Closing the back of a servo motor, this housing supports the shaft's rear bearing and carries the encoder; positions count from the stator's rear face. The stator is 174 mm across its eight flats, with a 149 mm spigot, a winding 138 mm across that stands out 14 mm, and four M6 tie rods on a 168 mm circle whose heads bear at 25 mm; the 30 × 62 × 16 mm bearing starts at 14.5 mm, must slide endwise, and is pushed forward by a wave spring that needs 2.5 mm behind it. The encoder's 66 mm pilot and a sealed cap sit on the rear face at 45 mm, and a 36 mm square power socket on one flat at 21 mm; the bearing carries 1.2 kN, and 4,500 are needed yearly. Three M3 screws on a 57 mm circle hold the encoder, and four M3 in a 28 mm square the socket; the cap has four M4 on the tie rods' circle, at the corners that these leave free, and four more on a 92 mm circle.

I die-cast it in aluminium, with 0.7° of draft and 1.5 mm of stock on the machined seats. The outside continues the stator's octagon, so one flat offers a level seat for the power socket, with a 24 mm hole for its leads.

The bearing's bore is 62.02 mm, a sliding fit. The shaft can grow with heat while the spring keeps the balls loaded. The bore ends at 33 mm, which gives the spring its 2.5 mm, and leaves a 12 mm end wall up to the rear face.

The encoder must run true with the shaft. Its pilot, 2.5 mm deep, is therefore machined into the same piece as the bearing's seat.

The tie rods' heads lie at the bottom of counterbores 20 mm deep, below the cap. Threads for encoder and cap are cut into the rear face.

The part in CadQuery (millimetres):

```python
"""Main motor rear. z = 0 is the motor's mounting face, so the stator's rear face lies at z = 163."""

import math
import cadquery as cq

DRAFT = 0.7
LEAD = 0.8  # lead-in chamfer of bores
PILOT_PLAY = 0.1
DRILL_POINT = 140
PITCH = {3: 0.5, 4: 0.7}
TAP_DRILL = {3: 2.5, 4: 3.3}

BODY = 174  # across the flats
STATOR = 163
END = 208  # of the rear housing
ROOM = 146  # inside of the housings
DOME = 78  # across the flats
TIE_CIRCLE = 168
TIE_HEAD = 188  # where the heads of the tie rods bear
MOTOR_CORNER = 8
DIE_STOCK = 1.5
END_WALL = 12
SLIP = 0.02
BEARING = (30, 62, 16)  # 6206
WAVE_SPRING_ROOM = 2.5  # behind the rear bearing
ENCODER_D = 66
ENCODER_SEAT = 2.5
SOCKET_SIZE = 36
SOCKET_PITCH = 28  # of its four screws
SOCKET_HOLE = 24


def polar(radius, angle):
    return radius * math.cos(math.radians(angle)), radius * math.sin(math.radians(angle))


def ring(d, count, start=0):
    return [polar(d / 2, start + 360 * k / count) for k in range(count)]


def octagon(flats):
    return ring(flats / math.cos(math.pi / 8), 8, 22.5)


def barrel(profile):
    """Revolves a profile (radius, height) about the z axis."""
    return cq.Workplane("XZ").polyline(profile).close().revolve(360, (0, 0, 0), (0, 1, 0))


def bore(d, floor, mouth):
    """The cutter of a round bore with a chamfered mouth."""
    r, way = d / 2, math.copysign(1, mouth - floor)
    return barrel([
        (0, floor), (r, floor), (r, mouth - way * LEAD), (r + LEAD, mouth),
        (r + LEAD, mouth + way * 0.1), (0, mouth + way * 0.1),
    ])


def threads(plane, points, d, depth):
    """The cutters of tapped holes into a face; depth is that of the full thread."""
    r, deep = TAP_DRILL[d] / 2, depth + 2 * PITCH[d]
    point = r / math.tan(math.radians(DRILL_POINT / 2))
    tool = barrel([(0, 0), (d / 2, 0), (d / 2, -depth), (r, -depth), (r, -deep), (0, -deep - point)]).val()
    return cq.Workplane(plane).pushPoints(points).eachpoint(lambda place: tool.moved(place), True)


low, top = STATOR - DIE_STOCK, END + DIE_STOCK
wall = END - END_WALL
seat = BEARING[1] / 2
boss = wall - WAVE_SPRING_ROOM - BEARING[2] - 2

# casting
room = barrel([
    (0, low), (ROOM / 2 + 0.5, low), (ROOM / 2 - 1, wall), (seat + 10, wall), (seat + 9, boss),
    (seat - DIE_STOCK, boss), (seat - DIE_STOCK - 0.5, wall - 2), (seat - 7, wall - 2), (seat - 8, top), (0, top),
])
room = room.edges("%CIRCLE").filter(lambda e: abs(e.radius() - (ROOM / 2 - 1)) < 0.01).fillet(4)
room = room.edges("%CIRCLE").filter(lambda e: abs(e.radius() - (seat + 10)) < 0.01).fillet(3)

casting = (
    cq.Workplane("XY", origin=(0, 0, low))
    .polyline(octagon(BODY - 2 * MOTOR_CORNER))
    .close()
    .offset2D(MOTOR_CORNER)
    .extrude(top - low, taper=DRAFT)
    .cut(room)
)

# stator face and cap face, then the stator pilot, bearing seat and encoder pilot
piece = (
    casting
    .intersect(cq.Workplane("XY", origin=(0, 0, STATOR)).rect(BODY * 1.1, BODY * 1.1).extrude(END - STATOR))
    .cut(bore(ROOM + 3 + PILOT_PLAY, STATOR + 4, STATOR))
    .cut(bore(BEARING[1] + SLIP, wall, boss))
    .cut(bore(ENCODER_D, END - ENCODER_SEAT, END))
)

# socket seat and socket hole
socket = cq.Plane.named("YZ", (BODY / 2 - 2, 0, END - 24))
piece = (
    piece
    .cut(cq.Workplane(socket).rect(SOCKET_SIZE + 4, SOCKET_SIZE + 4).extrude(3).edges("|X").fillet(5))
    .cut(cq.Workplane(socket).circle(SOCKET_HOLE / 2).extrude(-17))
)

# tie rod holes
piece = (
    piece
    .copyWorkplane(cq.Workplane("XY", origin=(0, 0, END)))
    .pushPoints(ring(TIE_CIRCLE, 4, 22.5))
    .cboreHole(6.6, 12, END - TIE_HEAD)
)

# encoder, dome, cap and socket threads
cap_face = cq.Plane.named("XY", (0, 0, END))
encoder_face = cq.Plane.named("XY", (0, 0, END - ENCODER_SEAT))
socket_points = [(x, y) for x in (-SOCKET_PITCH / 2, SOCKET_PITCH / 2) for y in (-SOCKET_PITCH / 2, SOCKET_PITCH / 2)]

result = (
    piece
    .cut(threads(encoder_face, ring(57, 3, 60), 3, 6))
    .cut(threads(cap_face, ring(DOME + 14, 4, 45), 4, 8))
    .cut(threads(cap_face, ring(TIE_CIRCLE, 4, 67.5), 4, 12))
    .cut(threads(socket, socket_points, 3, 6))
)
```
